- Turns a thumb joint of an artificial hand, and must hold it when the current is off.
- Datum: the gearhead's face, z along the motor shaft.
- Wheel: bronze, 26 teeth, module 0.7, 20° pressure angle, throated for a right-hand single start. Its centre is at z = 14.5 mm, 13.1 mm from this part's axis.
- Bearings: two of 5 x 13 x 4 mm, inner faces at z = 7 and 22 mm; their inner rings are 7.6 mm outside.
- Motor shaft: 2 mm, 10 mm long, with a flat over its last 4 mm.
- The case is a 13 mm bore, and the part goes in from one end.
- Load: 0.14 Nm from the gearhead; up to 2 Nm at the wheel before a clutch slips. Greased.
- 400 a year.

A 26-tooth wheel of module 0.7 has a pitch radius of 9.1 mm, so the centre distance leaves a worm of 8 mm pitch diameter. Its lead angle is atan(0.7 / 8) = 5°, shallow enough to hold without current when greased. 2 Nm at the wheel pushes it along its axis with 220 N.

It is turned from 420 bar that comes quenched and tempered, so nothing moves after the thread is chased. The threaded part is 8.4 mm long and 9.4 mm across, and passes the 13 mm bore.

The hubs beside it are 6.2 mm, just under the 6.25 mm root, so the threading tool runs out freely. They also shoulder the bearings' inner rings. The journals are 4.98 mm, for retaining compound.

A 2 mm bore, 8.5 mm deep, takes the motor shaft. An M2 set screw at z = 8.65 mm meets its flat.

The part in CadQuery (millimetres):

```python
"""Worm."""

import math
import cadquery as cq

LEAD_IN = 0.3
GLUE_GAP = 0.02  # for retaining compound
SHAFT_D = 2
SHAFT_L = 10
SHAFT_BORE_SPARE = 1.5
SET_SCREW_D = 2
MODULE = 0.7
PRESSURE_ANGLE = 20
WORM_PITCH_D, WORM_L, WORM_HUB_D, WORM_SPAN, WORM_MIDDLE = 8, 8.4, 6.2, 15, 14.5  # the last from the gearhead's face
WORM_BEARING_BORE = 5
WORM_BEARING_W = 4

WORM_LEAD, WORM_D, WORM_ROOT_D = math.pi * MODULE, WORM_PITCH_D + 2 * MODULE, WORM_PITCH_D - 2.5 * MODULE
WORM_JOURNAL = WORM_BEARING_BORE - GLUE_GAP
WORM_NEAR = WORM_MIDDLE - WORM_SPAN / 2
WORM_START = WORM_NEAR - WORM_BEARING_W
WORM_CROSS = (WORM_NEAR + WORM_MIDDLE - WORM_L / 2) / 2


def worm_gap(d):
    return WORM_LEAD / 2 + (d - WORM_PITCH_D) * math.tan(math.radians(PRESSURE_ANGLE))


start, end = WORM_MIDDLE - WORM_L / 2, WORM_MIDDLE + WORM_L / 2
tip, over = WORM_JOURNAL - 2 * LEAD_IN, WORM_D + 0.4

half = [
    (0, WORM_START),
    (tip, WORM_START),
    (WORM_JOURNAL, WORM_START + LEAD_IN),
    (WORM_JOURNAL, WORM_NEAR),
    (WORM_HUB_D, WORM_NEAR),
    (WORM_HUB_D, start),
    (WORM_D, start),
]
profile = half + [(d, start + end - z) for d, z in half[::-1]]
part = (
    cq.Workplane("XZ")
    .polyline([(d / 2, z) for d, z in profile])
    .close()
    .revolve(360, (0, 0), (0, 1))
)

gap = [(d / 2, way * worm_gap(d) / 2) for d, way in ((WORM_ROOT_D, -1), (over, -1), (over, 1), (WORM_ROOT_D, 1))]
one_turn = (
    cq.Workplane("XZ")
    .polyline(gap)
    .close()
    .sweep(cq.Wire.makeHelix(WORM_LEAD, WORM_LEAD, WORM_PITCH_D / 2), isFrenet=True)
)
for k in range(-3, 3):
    part = part.cut(one_turn.translate((0, 0, WORM_MIDDLE + k * WORM_LEAD)))

shaft_bore = cq.Workplane("XY").circle(SHAFT_D / 2).extrude(SHAFT_L + SHAFT_BORE_SPARE)
set_screw_hole = (
    cq.Workplane("ZY", origin=(WORM_HUB_D / 2, 0, WORM_CROSS))
    .circle(SET_SCREW_D / 2)
    .extrude(WORM_HUB_D / 2)
)

result = part.cut(shaft_bore).cut(set_screw_hole)
```
